A mecanum wheel of 152 mm diameter has eight free rollers, and this plate holds their outer ends; 120 are needed a year. Lengths run outwards from the wheel's middle plane. The hub offers a flange of 68 mm diameter at 30 mm, a centring ring of 45.95 mm from there to 42 mm, and eight M4 threads on a 58 mm circle. The rollers' 6 mm axles cross the middle plane 59 mm from the wheel's axis and lean 45°, clockwise towards the outside as seen from there. Each axle reaches 52.15 mm from its middle and ends in an M4 button-head screw. Each roller is 80 mm long over its bearings, whose inner rings are 8.9 mm across at the face. One roller may carry 270 N at its very end, and each must come out singly. The wheel may be 90 mm wide.

Eight slanted seats must agree with each other and with the hub, so the plate is turned from 6061 and its seats are then milled and reamed on an indexer; black anodising finishes it. It is 147 mm across, 2.5 mm inside the tyre's circle, and 14 mm thick.

Each axle sits in a reamed 6 mm hole almost 12 mm long, where 270 N gives 270 / (6 × 11.9) = 3.8 MPa. The roller's end bears on a 10 mm pad that touches the bearing's inner ring only; the pocket round it lies 1 mm deeper, clear of the turning core. Pockets open to the rim, so a roller slides out once its axle is drawn.

The slanted pad reaches inwards to 25 mm from the wheel's middle, so a ring on the inner face stands 5 mm out to carry it. Countersunk screws in a 2 mm recess fix the plate to the hub and leave the outside smooth. Slanted spot faces make room for the heads of the axles' screws.

CAD program (CadQuery, mm):

```python
"""Left-hand wheel plate."""

import cadquery as cq

HAND = -1
ROLLERS, ROLLER_ANGLE, ROLLER_PITCH_R, ROLLER_L = 8, 45, 59, 80
PIN_D = 6
ROLLER_PLAY = 0.15
PLATE_D, PLATE_Z, PLATE_EDGE = 147, (30, 44), 1
RECESS_D, RECESS = 90, 2
RIB_D, RIB_H = (114, 141), 5  # a ring on the plate's inner face
POCKET_W, PAD_D, PAD_H = 34, 10, 1  # a roller's end lies in a pocket, and bears on a pad
SPOT_D, SPOT_AT = 14, 52  # the slanted seat of a roller's screw
HUB_RING = 46
HUB_PCD = 58
HUB_END = PLATE_Z[1] - RECESS
CLEAR = {3: 3.4, 4: 4.5, 6: 6.6}
SUNK = 2.24  # head of ISO 10642 over its thread
LEAD = 0.5


def turned(*profile):
    """The solid of an outline of (diameter, z) about the z axis."""
    points = [(d / 2, z) for d, z in profile]
    return cq.Workplane("XZ").polyline(points).close().revolve(360, (0, 0), (0, 1))


def roller_at(k, hand):
    """A roller's place in its wheel; z runs along it toward the outer plate."""
    return (cq.Location((0, 0, 0), (0, 0, 1), 360 * k / ROLLERS)
            * cq.Location((ROLLER_PITCH_R, 0, 0), (1, 0, 0), -ROLLER_ANGLE * hand))


def make_wheel_plate(hand):
    """In the wheel's frame."""
    (inner, outer), seat = PLATE_Z, ROLLER_L / 2 + ROLLER_PLAY
    plate = turned((HUB_RING + 2 * LEAD, inner), (RIB_D[0] - 2 * RIB_H, inner), (RIB_D[0], inner - RIB_H), (RIB_D[1], inner - RIB_H), (PLATE_D, inner),
                   (PLATE_D, outer - PLATE_EDGE), (PLATE_D - 2 * PLATE_EDGE, outer), (RECESS_D + RECESS, outer), (RECESS_D - RECESS, HUB_END), (HUB_RING, HUB_END), (HUB_RING, inner + LEAD))
    plate = (
        plate.copyWorkplane(cq.Workplane("XY", origin=(0, 0, HUB_END)))
        .polarArray(HUB_PCD / 2, 0, 360, ROLLERS)
        .cskHole(CLEAR[4], SUNK * 4, 90)
    )

    # Round a roller's end; open to the rim, where the roller comes in.
    pocket = (
        cq.Workplane("XY", origin=(0, 0, seat + PAD_H))
        .center(POCKET_W / 2, 0)
        .slot2D(2 * POCKET_W, POCKET_W)
        .extrude(-POCKET_W)
    )
    pad = turned((0, seat), (PAD_D - 2 * LEAD, seat), (PAD_D, seat + LEAD), (PAD_D, seat + 2 * PAD_H), (0, seat + 2 * PAD_H))
    # reamed for the roller's axle
    pin = cq.Workplane("XY", origin=(0, 0, seat)).circle(PIN_D / 2).extrude(SPOT_AT / 2, both=True)
    spot = cq.Workplane("XY", origin=(0, 0, SPOT_AT)).circle(SPOT_D / 2).extrude(POCKET_W)

    for k in range(ROLLERS):
        place = roller_at(k, hand)
        plate = (
            plate.cut(cq.Workplane(obj=pocket.val().moved(place)))
            .union(cq.Workplane(obj=pad.val().moved(place)))
            .cut(cq.Workplane(obj=pin.val().moved(place)))
            .cut(cq.Workplane(obj=spot.val().moved(place)))
        )
    return plate


result = make_wheel_plate(HAND)
```
